Drives the wave generator of a 160:1 strain wave gear in a robot's shoulder, and centres it in the gear's thin cup. All stations in mm along the shoulder axis, from the arm's middle plane.

- Coupling: 14 bore with a 5 mm keyway, from 3 to 16.
- Two bearings, 15 × 28 × 7, in the arm's hub, at 19 to 26 and 37 to 44. The hub has a land between their outer rings.
- Wave generator: 14 bore with a 5 mm keyway, from 64 to 90; open at its outer end.
- Gear output: 400 N m, 650 at peak, at 10°/s. Take the gear as 70 % efficient.
- No end play that would let the generator wander.
- Runs in grease, both ways. 40 a year.

At peak the shaft passes 650 / 160 / 0.7 = 5.8 N m at 267 rpm. Stress is small: in the 11 mm left under a key seat it is about 22 MPa. Keys and bearing seats ask for a firm steel, so I turn the shaft from 42CrMo4.

It is 86.5 mm long. The 15 mm journal takes both bearings by a light press. An 18 mm collar stands against the outer bearing, and a circlip at 19 holds the inner one, so the hub's land between them traps the shaft endways.

The collar runs on to 64, where its end forms the generator's shoulder. The shaft stops at 89.5, half a millimetre inside the generator. An M5 screw and washer in its end therefore clamp the generator and not the shaft. Both 14 mm ends are 0.02 mm under size, to slide together, and have seats for 5 × 5 × 12 keys.

CAD program (CadQuery, mm):

```python
"""Shoulder input shaft. Runs in the drive hub, and so centres the wave generator in the flexspline."""

import cadquery as cq

LEAD_IN = 0.5
SMALL_KEY = 5
SMALL_SEAT = 3
GEAR_KEY_L = 12
KEY_GRIP = 0.03
SMALL_CLIP = (14.3, 18, 1)
BEARINGS = {"6902": (15, 28, 7)}
BEARING_GRIP = {"6902": 0.012}
SLIDE_FIT = 0.02
SPINDLE_BEARING_Z = (19, 37)
COUPLING_Z = (-15, 16)
COUPLING_BORE_L = 13
WAVE_HUB_Z = (64, 90)
WAVE_BORE = 14

INPUT_SHAFT_Z = (COUPLING_Z[1] - COUPLING_BORE_L, WAVE_HUB_Z[1] - 0.5)
INPUT_KEYS = [(0, z) for z in (COUPLING_Z[1] - GEAR_KEY_L / 2 + 0.5, sum(WAVE_HUB_Z) / 2 - 4)]

low, top = INPUT_SHAFT_Z
journal = BEARINGS["6902"][0] + BEARING_GRIP["6902"]
end = WAVE_BORE - SLIDE_FIT
clip, collar = SPINDLE_BEARING_Z
groove, _, clip_t = SMALL_CLIP
collar += BEARINGS["6902"][2]

# the section's corners (diameter, z)
corners = [
    (0, low),
    (end - 2 * LEAD_IN, low),
    (end, low + LEAD_IN),
    (end, COUPLING_Z[1]),
    (journal, COUPLING_Z[1] + LEAD_IN),
    (journal, clip - clip_t - 0.1),
    (groove, clip - clip_t - 0.1),
    (groove, clip),
    (journal, clip),
    (journal, collar),
    (18, collar),
    (18, WAVE_HUB_Z[0]),
    (end, WAVE_HUB_Z[0]),
    (end, top - LEAD_IN),
    (end - 2 * LEAD_IN, top),
    (0, top),
]
shaft = (
    cq.Workplane("XZ")
    .polyline([(d / 2, z) for d, z in corners])
    .close()
    .revolve(360, (0, 0, 0), (0, 1, 0))
)

key_seats = (
    cq.Workplane("YZ")
    .workplane(offset=WAVE_BORE / 2 - SMALL_SEAT)
    .pushPoints(INPUT_KEYS)
    .slot2D(GEAR_KEY_L, SMALL_KEY - KEY_GRIP, 90)
    .extrude(SMALL_KEY)
)
shaft = shaft.cut(key_seats)

shaft = shaft.faces(">Z").workplane(origin=(0, 0, top)).hole(5, 12)

result = shaft
```
